A vacuum cylinder for a sheet sucker slides in a greased sleeve of 31 mm bore and houses a piston. Distances run from its rear end face. A cap enters 7 mm, with a 22 x 1.5 mm O-ring in the first 2 mm and an M24 x 1 thread behind it. The piston's ring is 21.95 mm across; its 21.2 mm buffer must stop at 32.5 mm.

A stem bush, 16.03 mm across with a 17.2 mm flange, goes in from the rear and ends at 63.5 mm. The 13.89 mm stem passes out in front. An R1/8 elbow enters the side at 56.5 mm and an M4 stud at 60 mm. Seen from the front with the stud up, the elbow is on the left. It must draw air from behind the bush's seat. The stud takes a 17 N axial pull and estimated blows of 40 N, the inside sees 60 kPa of vacuum, and 1,000 are made a year.

The piston and its stem need a common axis, so every inside step narrows from the rear: 24.4, 24, 23, 22, 18.5, 16 and 14.5 mm. The cylinder bore and the bush's seat can then be cut in one chucking. The piece is turned from 6061-T6 and anodised. Its outside is 30.92 mm, which leaves 0.08 mm in the sleeve before coating.

The step from 22 to 18.5 mm at 32.5 mm catches the buffer. A ledge at 63.5 mm stops the bush, which has 0.03 mm of interference.

The 18.5 mm chamber ends at 55.5 mm. The port therefore opens partly into the 1.25 mm gap around the bush, while the wall still gives the elbow about 7.5 mm of room. The M4 hole is also tapped right through; the pressed bush covers its inner end and keeps it from opening into the chamber. The wall around the piston is 4.46 mm thick. Total length is 65.5 mm.

The model, in build123d:

```python
"""Right barrel. z runs along the axis toward the front, and its zero lies 27.5 mm from the rear end face; the stud is on +y and the elbow on -x."""

from math import hypot, radians, tan
from build123d import *

EDGE, LEAD_IN = 0.3, 0.5
COATED = 0.08  # play on the diameter between barrel and sleeve, taken off the barrel; their anodised coats take up 0.02 to 0.04 of it
M4 = 4
BARREL_D, BARREL_END = 31, 38
TAIL_AT = -27.5
BORE_D = 22
SHOULDER_AT, CHAMBER_D, FLOOR_AT = 5, 18.5, 28
LEDGE_AT, LEDGE_D = 36, 14.5
PORT_AT = 29
PORT_D = 9.73
STUD_AT = 32.5
CAP_THREAD_D, FINE_PITCH, CAP_THREAD_L = 24, 1, 5
GLAND_D = 24.4
GLAND_W = 2
BUSH_D = 16
CAP_L = GLAND_W + CAP_THREAD_L


def chamfered(corners):
    """A closed outline as plain points (diameter, z)."""
    points = []
    for i, (d, z, *size) in enumerate(corners):
        if not size:
            points.append((d, z))
            continue
        for other_d, other_z, *_ in (corners[i - 1], corners[(i + 1) % len(corners)]):
            share = size[0] / hypot((other_d - d) / 2, other_z - z)
            points.append((d + (other_d - d) * share, z + (other_z - z) * share))
    return points


def half_section(corners):
    with BuildSketch(Plane.XZ) as section:
        Polygon(*[(d / 2, z) for d, z in chamfered(corners)], align=None)
    return section.sketch


def hole(plane, *steps, lead=EDGE, point=0):
    """The room of a hole that goes into the plane: steps of (diameter, depth), a chamfered mouth, and the drill's point angle."""
    first, (last, bottom) = steps[0][0], steps[-1]
    corners, top = [(0, 0), (first + 2 * lead, 0)], lead
    for d, depth in steps:
        corners += [(d, -top), (d, -depth)]
        top = depth
    corners.append((0, -bottom - (last / 2 / tan(radians(point / 2)) if point else 0)))
    with BuildPart() as room:
        revolve(half_section(list(dict.fromkeys(corners))), Axis.Z)
    return plane.location * room.part


CAP_CORE_D = CAP_THREAD_D - FINE_PITCH
BARREL_THREAD_END = TAIL_AT + CAP_L + 1.5 * FINE_PITCH
BARREL_OUTLINE = [
    (BARREL_D - COATED, TAIL_AT, LEAD_IN), (BARREL_D - COATED, BARREL_END, LEAD_IN),
    # The inside, from the front to the tail
    (LEDGE_D, BARREL_END, EDGE), (LEDGE_D, LEDGE_AT), (BUSH_D, LEDGE_AT), (BUSH_D, FLOOR_AT, EDGE), (CHAMBER_D, FLOOR_AT),
    (CHAMBER_D, SHOULDER_AT, 0.2), (BORE_D, SHOULDER_AT),
    (BORE_D, BARREL_THREAD_END + 1.7), (CAP_CORE_D, BARREL_THREAD_END + 1), (CAP_CORE_D, BARREL_THREAD_END), (CAP_THREAD_D, BARREL_THREAD_END),
    (CAP_THREAD_D, TAIL_AT + GLAND_W), (GLAND_D, TAIL_AT + GLAND_W), (GLAND_D, TAIL_AT, EDGE)]
hand = 1

radius = BARREL_D / 2
with BuildPart() as part:
    revolve(half_section(BARREL_OUTLINE), Axis.Z)
    add(hole(Plane((-radius, 0, PORT_AT), z_dir=(-1, 0, 0)), (PORT_D, radius), lead=0), mode=Mode.SUBTRACT)
    add(hole(Plane((0, radius, STUD_AT), z_dir=(0, 1, 0)), (M4, radius), lead=0), mode=Mode.SUBTRACT)
    if hand < 0:
        mirror(about=Plane.YZ, mode=Mode.REPLACE)

result = part.part
```
